Oil mist must be kept out of the joint between a motor's plastic band and the metal face that closes on it. The gasket lies in a rebate 1.15 mm deep when closed, whose outer wall is a square of 58.2 mm with 6 mm corner chamfers. The rebate's floor reaches in to 55.2 mm across and is open on the inside, except at four screw eyes of 3 mm radius, centred on a 65 mm circle at the corners. The joint is seldom opened, and hard lands beside the rebate take the screw force. Each motor has two such joints, which makes 3,000 gaskets a year.

The lands fix the closed height, so the free thickness alone sets the squeeze. At 1.5 mm in a 1.15 mm rebate it is 0.35 / 1.5 = 23 %.

The ring is 57.9 mm across outside, 0.15 mm clear of the rebate's wall all round, and 1.3 mm wide. At the corners it just touches the screw eyes, which keep it from falling inward during assembly. Along the sides the squeezed rubber can bulge toward the open inside.

NBR stands oil. A strip 1.3 mm wide and 1.5 mm thick is too narrow to cut cleanly from sheet, so the ring is pressed in a mould from a weighed charge. The mould parts at half height, which puts the flash on the edges and leaves both sealing faces clean.

CAD program (OpenSCAD, mm):

```openscad
// Band gasket.

$fn = 96;

FRAME = 60;
BODY_CHAMFER = 6.5;  // long corners of cover, band and motor
BAND_LAND = 0.9;
BAND_GASKET_W = 1.3;
BAND_GASKET_T = 1.5;
BAND_GASKET_PLAY = 0.15;

// A square with chamfered corners.
module octagon(width, corner) {
    h = width / 2;
    e = h - corner;
    polygon([[h, -e], [h, e], [e, h], [-e, h], [-h, e], [-h, -e], [-e, -h], [e, -h]]);
}

// The body's section, moved in all round.
module body_inset(by) {
    offset(delta = -by)
        octagon(FRAME, BODY_CHAMFER);
}

linear_extrude(height = BAND_GASKET_T, center = true)
    difference() {
        body_inset(BAND_LAND + BAND_GASKET_PLAY);
        body_inset(BAND_LAND + BAND_GASKET_PLAY + BAND_GASKET_W);
    }
```
